- Links a grinding motor's cage to the forked arm that carries it.
- Datum: pivot axis, which runs sideways; x forward, y sideways from the middle.
- Pivot: a steel insert from each side, 16 mm body 20 mm long, with a 2.4 mm flange whose outer face lies at y = ±36.9. 480 N in all at work, and an estimated 3 kN when the arm lands on its stop.
- Fork: arms from y = 38 to 53 on both sides, reaching at most 14 mm ahead of the axis as they swing. The fork's root is 18 mm behind it. It swings from 8 degrees one way to 2.5 the other.
- Front plate at x = 100: M6 at y = ±39 and two 5 mm dowels at y = ±27, fixed in this part, all level with the axis.
- Side plates at y = ±60: one M6 each at x = 33, level with the axis.
- Motor: its top is 19 mm below the axis.
- Low weight counts. 50 a year, grit all round.

The fork dictates the plan view. The body is 120 mm wide from the front plate back to 16 mm ahead of the axis, 2 mm clear of the swinging arms. From there a tongue 69 mm wide runs between them and ends 12 mm behind the axis, which still leaves 4.5 mm to the fork's root at 8 degrees.

It is milled from 6061-T6 and anodised, 22 mm thick, which leaves 8 mm above the motor. One 16 mm hole is reamed right through the tongue, so both inserts share an axis. Only 3 mm of metal remain above and below it. 3 kN on two 20 mm inserts is about 5 MPa of mean bearing pressure. But the arms push 21 mm outside the inserts' middles, which raises it to about 34 MPa at the tongue's faces, and the blow must be tested.

A pocket of 68 x 60 mm, 16 deep, is cut from below and saves 0.17 kg. It leaves a 6 mm skin, and 16 mm of solid metal at the front for dowel holes 10 mm deep. The M6 threads run beside the pocket.

The model, in build123d:

```python
"""Cage top. The origin is on the motor's axis, in the front plate's front face; x points forward and z up.
The pivot axis lies at x = -112, z = 69."""

from collections import namedtuple
from math import radians, tan
from build123d import *

AHEAD = (1, 0, 0)
FAR = (0, 1, 0)
NEAR = (0, -1, 0)
UP = (0, 0, 1)
DOWN = (0, 0, -1)
SIDES = (-1, 1)  # near, far
UNDER = (Align.CENTER, Align.CENTER, Align.MAX)
Holes = namedtuple("Holes", "kind size depth out points through lead", defaults=[False, None])
G18 = 9.73  # ISO 228 G1/8
PITCH = {3: 0.5, 4: 0.7, 5: 0.8, 6: 1, 7: 1, 8: 1.25, G18: 0.907, 10: 1.5, 12: 1, 16: 1.5, 24: 1}
TAP_DRILL = {3: 2.5, 4: 3.3, 5: 4.2, 6: 5, 7: 6, 8: 6.8, G18: 8.8, 10: 8.5, 12: 11, 16: 14.5, 24: 23}
DRILL_POINT = 118
TAP_RUN_OUT, REAM_RUN_OUT, REAM_STOCK = 3, 2, 0.2  # pitches, mm, mm on the diameter
LEAD, EDGE = 0.5, 0.3  # lead-in chamfers
SEAT_D = 16
FRONT_T, SIDE_T, CAGE_HALF, CAGE_TOP, CAGE_TOP_T = 12, 13, 73, 80, 22
CAGE_INNER = CAGE_HALF - SIDE_T
POST_FRONT = -61
POST_REAR = -96
TONGUE_HALF, TONGUE_END, TOP_BEVEL, BEVEL_RUN_OUT = 34.5, -124, 2, 3
CAGE_UPPER = (-112, 69)
CORNER = 3.5  # inside corners of the plates
POST_SCREW = (-79, CAGE_TOP - CAGE_TOP_T / 2)
BROW_Y = 39
DOWEL_D = 5
DOWEL_FLOAT = 1
TOP_DOWEL_Y, TOP_DOWEL_DEPTH = 27, 10  # two blind dowels locate the cage top on the front plate


def both_halves(half):
    """A whole outline from the half at +u."""
    return half + [(-u, *rest) for u, *rest in reversed(half)]


def box_outline(u0, v0, u1, v1, radius=0):
    return [(u0, v0, radius), (u1, v0, radius), (u1, v1, radius), (u0, v1, radius)]


TOP_DOWELS = [(-FRONT_T, s * TOP_DOWEL_Y, POST_SCREW[1]) for s in SIDES]
CAGE_TOP_OUTLINE = [(x, y, r) for y, x, r in both_halves([(CAGE_INNER, -FRONT_T, 0), (CAGE_INNER, POST_REAR, 0),
                                                          (TONGUE_HALF, POST_REAR, CORNER), (TONGUE_HALF, TONGUE_END, 0)])]
CAGE_POCKET, CAGE_POCKET_DEPTH = box_outline(-96, -30, -28, 30, 8), 16
CAGE_TOP_HOLES = [Holes("tap", 6, 15, AHEAD, [(-FRONT_T, s * BROW_Y, POST_SCREW[1]) for s in SIDES]),
                  *[Holes("tap", 6, 12, (0, s, 0), [(POST_SCREW[0], s * CAGE_INNER, POST_SCREW[1])]) for s in SIDES],
                  Holes("ream", DOWEL_D, TOP_DOWEL_DEPTH, AHEAD, TOP_DOWELS),
                  Holes("ream", SEAT_D, 2 * TONGUE_HALF, NEAR, [(CAGE_UPPER[0], -TONGUE_HALF, CAGE_UPPER[1])], True)]


def sketch(outline, plane=Plane.XY):
    """The outline on that plane, with its corners rounded."""
    points = [corner[:2] for corner in outline]
    clockwise = sum(a[0] * b[1] - b[0] * a[1] for a, b in zip(points, points[1:] + points[:1])) < 0
    with BuildSketch(plane) as face:
        Polygon(*(points[::-1] if clockwise else points), align=None)
        for u, v, *radius in outline:
            if radius and radius[0]:
                fillet(face.vertices().sort_by_distance((u, v, 0))[0], radius[0])
    return face.sketch


def pilot_hole(holes):
    """Diameter and depth of the drilled hole that comes first."""
    if holes.kind == "tap":
        return TAP_DRILL[holes.size], holes.depth + TAP_RUN_OUT * PITCH[holes.size]
    if holes.kind == "ream":
        return round(holes.size - (REAM_STOCK if holes.size <= 13 else LEAD), 1), holes.depth + REAM_RUN_OUT
    return holes.size, holes.depth


def slot_way(holes):
    """Slots lie level in an upright face, and from near to far in a level one."""
    return FAR if holes.out in (UP, DOWN) else tuple(Vector(UP).cross(Vector(holes.out)))


def slot_outline(holes, wider=0):
    """A group's slots on their face."""
    with BuildSketch(*[Plane(point, x_dir=slot_way(holes), z_dir=holes.out) for point in holes.points]) as face:
        SlotCenterToCenter(DOWEL_FLOAT, holes.size + wider)
    return face.sketch


def countersink(diameter, width):
    """Chamfers a bore's mouth at each of the current places."""
    Cone(diameter / 2, diameter / 2 + width, width, align=UNDER, mode=Mode.SUBTRACT)


def drill(groups):
    """Cuts groups of holes into the part that is being built; blind ones end in the drill's point."""
    for holes in groups:
        if holes.kind == "slot":
            extrude(slot_outline(holes), -holes.depth, mode=Mode.SUBTRACT)
            extrude(slot_outline(holes, 2 * EDGE), -EDGE, taper=45, mode=Mode.SUBTRACT)
            continue
        mouths = [Plane(point, z_dir=holes.out) for point in holes.points]
        with Locations(*mouths):
            Cylinder(holes.size / 2, holes.depth, align=UNDER, mode=Mode.SUBTRACT)
            if holes.kind == "ream":
                countersink(holes.size, holes.lead or EDGE)
            if not holes.through and holes.kind != "sink":
                d, depth = pilot_hole(holes)
                Cylinder(d / 2, depth, align=UNDER, mode=Mode.SUBTRACT)
                with Locations((0, 0, -depth)):
                    Cone(0, d / 2, d / 2 / tan(radians(DRILL_POINT / 2)), align=UNDER, mode=Mode.SUBTRACT)


with BuildPart() as top:
    extrude(sketch(CAGE_TOP_OUTLINE, Plane.XY.offset(CAGE_TOP)), -CAGE_TOP_T)
    for s in SIDES:  # the bevels run out just behind the side plates' front edges, which lie at POST_FRONT
        y = s * (CAGE_INNER + BEVEL_RUN_OUT - TOP_BEVEL)
        vee = [(y, CAGE_TOP - BEVEL_RUN_OUT), (y + BEVEL_RUN_OUT, CAGE_TOP), (y - BEVEL_RUN_OUT, CAGE_TOP)]
        extrude(sketch(vee, Plane.YZ.offset(POST_FRONT)), -POST_FRONT, mode=Mode.SUBTRACT)
        with Locations((POST_FRONT, y, CAGE_TOP)):
            Cone(0, BEVEL_RUN_OUT, BEVEL_RUN_OUT, align=UNDER, mode=Mode.SUBTRACT)
    extrude(sketch(CAGE_POCKET, Plane.XY.offset(CAGE_TOP - CAGE_TOP_T)), CAGE_POCKET_DEPTH, mode=Mode.SUBTRACT)
    drill(CAGE_TOP_HOLES)

result = top.part
```
